- Lower half of a clamp that holds two pressure tubes side by side on an underwater vehicle's base plate.
- Datum: midway between the tube axes. Tubes are 110 mm across, at 60 mm either side, each in a rubber band 1.5 mm thick that should be squeezed 0.3 mm.
- Base plate: 61.5 mm below, holes at 0 and ±100 mm.
- Upper clamp half: meets it at axis height, with M4 screws at 0 and ±123.5 mm.
- Thruster brackets: M4 screws at ±127 and ±143 mm, 30 mm below. Each brings 64 N and 4.7 N m.
- Tie bars to a second clamp: ±115 mm, 47 mm below.
- A sacrificial anode on an M5 x 8 stud.
- A tether snatch pulls the middle screw up with 365 N.
- Salt water. 120 a year.

All the interfaces lie in one plane, so the part is a flat profile: 12 mm 6061 plate, laser-cut, milled at the seats and the joint face, then drilled and tapped. Anodising protects it, except in the anode's thread and on its seat, which stay bare for contact.

Each seat has a radius of 56.2 mm: the tube's 55 plus 1.5 of rubber less 0.3 of squeeze. The halves meet metal to metal, so the screws cannot crush the tubes. A laser's edge in plate this thick can be 0.2 mm out, which is most of the squeeze, so the laser leaves 1 mm on the seats and the joint face, and the mill takes them to size within 0.05 mm.

The seats leave a middle column only 7.6 mm wide at the joint. It holds an M4 thread 14 mm deep, with 1.8 mm of wall each side. The snatch puts 365 N on about 79 mm², or 5 MPa.

Below each tube 5.3 mm of metal remains. An ear at each end reaches out to 149 mm for the bracket screws, which thread through the full thickness. The tie bars get plain 4.5 mm holes, and the anode an M5 thread on the centre line.

The model, in OpenSCAD:

```openscad
// Cradle, drawn flat: x across, y up, z along the tubes. The origin is midway between the tube axes, at half the plate's thickness.

$fn = 96;

TUBE_D = 110;
ANODE_THREAD = 5;
LOWER_X = 60;
CRADLE_H = 61.5;
CRADLE_W = 129;
CRADLE_T = 12;
LINER_T = 1.5;
LINER_SQUEEZE = 0.3;
CLAMP_R = TUBE_D / 2 + LINER_T - LINER_SQUEEZE;
YOKE_SCREW_X = 123.5;
CRADLE_FOOT_X = [-100, 0, 100];
LOWER_TIE_AT = [115, -47];
ANODE_Y = -36;
BRACKET_SCREW_X = [127, 143];
BRACKET_SCREW_Z = -30;
PITCH = [[2, 0.4], [2.5, 0.45], [3, 0.5], [4, 0.7], [5, 0.8], [10, 1]];
CLEAR = [[2, 2.4], [3, 3.4], [4, 4.5], [5, 5.5]];
SIDES = [1, -1];
ARC_STEPS = 24;
eps = 1;

function unit(v) = v / norm(v);

// The points of a corner p between a and b, rounded to radius r.
function rounded(a, p, b, r) =
    r == 0 ? [p] :
    let (
        u = unit(a - p),
        v = unit(b - p),
        half = acos(u * v) / 2,
        centre = p + unit(u + v) * r / sin(half),
        start = p + u * r / tan(half) - centre,
        from = atan2(start[1], start[0]),
        sweep = sign(cross(v, u)) * (180 - 2 * half)
    )
    [for (i = [0 : ARC_STEPS])
        let (t = from + sweep * i / ARC_STEPS)
        centre + r * [cos(t), sin(t)]];

// The corners of one side, followed by their mirror images in x.
function both_sides(half) = concat(
    half,
    [for (i = [len(half) - 1 : -1 : 0]) [-half[i][0], half[i][1], half[i][2]]]
);

// A flat shape through corners [x, y, radius].
module outline(corners) {
    n = len(corners);
    xy = [for (c = corners) [c[0], c[1]]];
    polygon([
        for (i = [0 : n - 1])
            each rounded(xy[(i + n - 1) % n], xy[i], xy[(i + 1) % n], corners[i][2])
    ]);
}

// A hole along z from the origin, ending in the drill's point.
module drilled(d, depth) {
    rotate_extrude()
        polygon([[0, -eps], [d / 2, -eps], [d / 2, depth], [0, depth + 0.3 * d]]);
}

// A thread of that depth in a hole drilled three pitches deeper.
module tapped(size, depth) {
    pitch = lookup(size, PITCH);
    d = size - pitch;
    deep = depth + 3 * pitch;
    rotate_extrude()
        polygon([
            [0, -eps], [size / 2, -eps], [size / 2, depth],
            [d / 2, depth], [d / 2, deep], [0, deep + 0.3 * d]
        ]);
}

module cradle_holes() {
    for (x = [-YOKE_SCREW_X, 0, YOKE_SCREW_X])
        translate([x, 0, 0]) rotate([90, 0, 0]) tapped(4, 14);

    for (x = CRADLE_FOOT_X)
        translate([x, -CRADLE_H, 0]) rotate([-90, 0, 0]) tapped(4, 9);

    translate([0, ANODE_Y, CRADLE_T / 2]) rotate([180, 0, 0])
        tapped(ANODE_THREAD, CRADLE_T + 2);

    for (s = SIDES) {
        for (x = BRACKET_SCREW_X)
            translate([s * x, BRACKET_SCREW_Z, CRADLE_T / 2]) rotate([180, 0, 0])
                tapped(4, CRADLE_T + 1.5);

        translate([s * LOWER_TIE_AT[0], LOWER_TIE_AT[1], CRADLE_T / 2]) rotate([180, 0, 0])
            drilled(lookup(4, CLEAR), CRADLE_T + 1);
    }
}

// The flat outline of the cradle, less the seats of its tubes.
module cradle_blank() {
    tip = BRACKET_SCREW_X[1] + 6;
    high = BRACKET_SCREW_Z + 10;
    low = BRACKET_SCREW_Z - 10;
    ear = [[CRADLE_W, high, 2], [tip, high, 4], [tip, low, 4], [CRADLE_W - 3, low - 6, 4]];

    difference() {
        outline(both_sides(concat(
            [[CRADLE_W, 0, 0]],
            ear,
            [[CRADLE_W - 6, -CRADLE_H, 3]]
        )));
        for (x = [-LOWER_X, LOWER_X])
            translate([x, 0]) circle(CLAMP_R, $fn = 360);
    }
}

difference() {
    linear_extrude(CRADLE_T, center = true) cradle_blank();
    cradle_holes();
}
```
